A plastic track sprocket, 20 mm thick, sits on a hub's Ø39.95 spigot against a Ø72 flange. Six M6 cap screws on a 56 mm circle pass through it into that flange. Each runs in a steel sleeve, 8.95 mm outside and as long as the sprocket is thick, which takes the screw's clamp force.

We need whatever goes under the six screw heads to keep the sprocket and its sleeves from working off the hub. Peak drive torque is 40 N m, in both directions, wet and muddy. The spigot stands 4 mm proud of the sprocket's face. Between that face and the next fixed part there are 10.5 mm, float already deducted, and the 6 mm screw heads must fit in there too. 40 a year.

Six loose washers would cover the sleeves but hold little of the plastic, and they are easily lost in a field repair. One ring does the job and goes on in one move.

It is laser-cut from 3 mm 6061-T6 and tumbled to take off the edges; no face needs machining. With the 6 mm heads it stands 9 mm high, which leaves 1.5 mm to the next part.

The outside is 72 mm, like the flange behind, so the sprocket is held between equal faces. The 40.5 mm bore slips over the spigot with 0.27 mm to spare all round. Six 6.6 mm holes pass the screws but are smaller than the sleeves, so each sleeve is trapped.

The torque puts 40 / (6 × 0.028) = 238 N on each screw position. The sleeves carry that into the hub, so the ring can stay thin.

The part in build123d (millimetres):

```python
"""Clamp ring."""

import math
from build123d import *

def polar(origin, length, angle):
    return origin[0] + length * math.cos(math.radians(angle)), origin[1] + length * math.sin(math.radians(angle))


HUB_FLANGE_D = 72
HUB_PILOT = 40
HUB_PCD = 56
CLAMP_T = 3
CLEAR = {3: 3.4, 4: 4.5, 5: 5.5, 6: 6.6, 8: 9, 10: 11}


def bolt_circle(diameter, count=4, start=45):
    return [polar((0, 0), diameter / 2, start + k * 360 / count) for k in range(count)]


with BuildPart() as ring:
    with BuildSketch():
        Circle(HUB_FLANGE_D / 2)
        Circle(HUB_PILOT / 2 + 0.25, mode=Mode.SUBTRACT)
        with Locations(*bolt_circle(HUB_PCD, 6, 30)):
            Circle(CLEAR[6] / 2, mode=Mode.SUBTRACT)
    extrude(amount=CLAMP_T)

result = ring.part
```
